All electronics in the hull of an underwater vehicle slide out of its 92 mm bore on one carrier that hangs from the rear cap. Measured from the cap's inner face and the bore's axis, two M3 threads lie 7.5 mm to each side and 10.5 mm up, the cap's own room is only 82 mm wide for the first 13 mm, and a camera disc stands at 262 mm with M3 holes 21 mm to each side and 10.5 mm up. A 540 g battery, 46 x 34 x 160 mm, is strapped beneath, centred at 175 mm; a 130 x 70 mm board sits above it on holes 122 x 62 mm apart; four speed controllers, 17 x 7 x 34 mm, lie beneath at 56 mm with leads that go up to the board; 500 a year.

The carrier is a flat shelf on the bore's axis, because battery and board then each get half the round. It is 2 mm aluminium 5052-H32, laser cut, with a 16 mm lip bent up at each end for the cap and the camera disc. Aluminium also spreads the controllers' heat.

The shelf is 84 mm wide, but starts as a 28 mm neck for 24 mm. The neck passes the cap's narrower room and leaves space for cables on both sides. Drawn out, the tray hangs from two screws. The battery's 5.3 N × 175 mm and about 2.5 N × 155 mm for tray, board, controllers, camera and disc make 1,315 N mm. On the 21 mm of lip left beside the holes that gives 93 MPa, against a yield of at least 160 MPa.

Three windows just ahead of the controllers let leads up to the board. Left sharp from the laser, their edges could cut into the leads, the battery's among them, and short it through the tray, so they are rounded to 0.5 mm on both faces before the sheet is bent. Four slots beside the battery take its two straps, and four holes the board's screws.

CAD program (CadQuery, mm):

```python
"""Tray. The origin lies on the bore's axis at the cap's inner face; z runs toward the camera disc, y up."""

import cadquery as cq

SIDES = (-1, 1)  # starboard, port
CLEAR = {2.5: 2.9, 3: 3.4, 4: 4.5, 5: 5.5, 6: 6.6, 8: 9}
SHEET, BEND_R = 2, 2  # the sheet's thickness and its inside bend radius
TRAY_W, TRAY_NECK, TRAY_NECK_L, TRAY_L, TRAY_LIP, TRAY_FRONT_W = 84, 28, 24, 262, 16, 56
TRAY_SCREW_Y, TRAY_REAR_XS, TRAY_FRONT_XS = 10.5, (-7.5, 7.5), (-21, 21)
BATTERY = (46, 34, 160)
BELT_ZS = (135, 215)
BELT_W = 12
ESC_XS = (-30, -10, 10, 30)
TRAY_LEAD_Z = 83
TRAY_LEAD_L = 18
TRAY_LEAD_EDGE = 0.5  # rounds the windows' edges on both faces, so that they don't cut the leads
BOARD_Z = 175
BOARD_HOLES = (122, 62)

BOARD_SCREWS = [(i * BOARD_HOLES[0] / 2, j * BOARD_HOLES[1] / 2) for i in SIDES for j in SIDES]

root = BEND_R + SHEET


def lip(width):
    """A bent strip across the tray: outer corner on the x axis, legs along y and z."""
    return (
        cq.Workplane("YZ")
        .moveTo(TRAY_LIP, 0)
        .lineTo(TRAY_LIP, SHEET)
        .lineTo(root, SHEET)
        .tangentArcPoint((SHEET, root), relative=False)
        .lineTo(SHEET, root + 1)
        .lineTo(0, root + 1)
        .lineTo(0, root)
        .tangentArcPoint((root, 0), relative=False)
        .close()
        .extrude(width / 2, both=True)
    )


half = [
    (TRAY_NECK / 2, root),
    (TRAY_NECK / 2, TRAY_NECK_L),
    (TRAY_W / 2, TRAY_NECK_L + 12),
    (TRAY_W / 2, TRAY_L - 12),
    (TRAY_FRONT_W / 2, TRAY_L - 12),
    (TRAY_FRONT_W / 2, TRAY_L - root),
]
tray = (
    cq.Workplane("XZ")
    .polyline(half + [(-x, z) for x, z in half[::-1]])
    .close()
    .extrude(-SHEET)
)
# the front's inner corners
tray = (
    tray.edges("|Y")
    .filter(
        lambda e: abs(abs(e.Center().x) - TRAY_FRONT_W / 2) < 0.1
        and abs(e.Center().z - (TRAY_L - 12)) < 0.1
    )
    .fillet(3)
)
# the neck's and the sides' corners
tray = (
    tray.edges("|Y")
    .filter(lambda e: abs(e.Center().x) > TRAY_W / 2 - 0.1 or abs(e.Center().z - TRAY_NECK_L) < 0.1)
    .fillet(4)
)

belt_slots = (
    cq.Workplane("XZ")
    .pushPoints([(s * (BATTERY[0] / 2 + 1), z) for s in SIDES for z in BELT_ZS])
    .slot2D(BELT_W + 4, 3, 90)
    .extrude(-SHEET)
)
board_holes = (
    cq.Workplane("XZ")
    .pushPoints([(y, BOARD_Z + x) for x, y in BOARD_SCREWS])
    .circle(CLEAR[3] / 2)
    .extrude(-SHEET)
)
tray = tray.cut(belt_slots).cut(board_holes)

for x, wide in ((ESC_XS[0], 10), (0, 36), (ESC_XS[-1], 10)):  # ways for the leads of battery and speed controllers
    window = (
        cq.Workplane("XZ")
        .center(x, TRAY_LEAD_Z)
        .rect(wide, TRAY_LEAD_L)
        .extrude(-SHEET)
        .edges("|Y")
        .fillet(3)
    )
    tray = tray.cut(window)

tray = (
    tray.edges()
    .filter(lambda e: abs(e.Center().z - TRAY_LEAD_Z) < TRAY_LEAD_L and abs(e.Center().y - SHEET / 2) > 0.1)
    .fillet(TRAY_LEAD_EDGE)
)

tray = tray.union(lip(TRAY_NECK))
tray = tray.union(lip(TRAY_FRONT_W).mirror("XY").translate((0, 0, TRAY_L)))

for xs, z in ((TRAY_REAR_XS, 0), (TRAY_FRONT_XS, TRAY_L)):
    screws = (
        cq.Workplane("XY", origin=(0, 0, z))
        .pushPoints([(x, TRAY_SCREW_Y) for x in xs])
        .circle(CLEAR[3] / 2)
        .extrude(1.5 * SHEET, both=True)
    )
    tray = tray.cut(screws)

result = tray
```
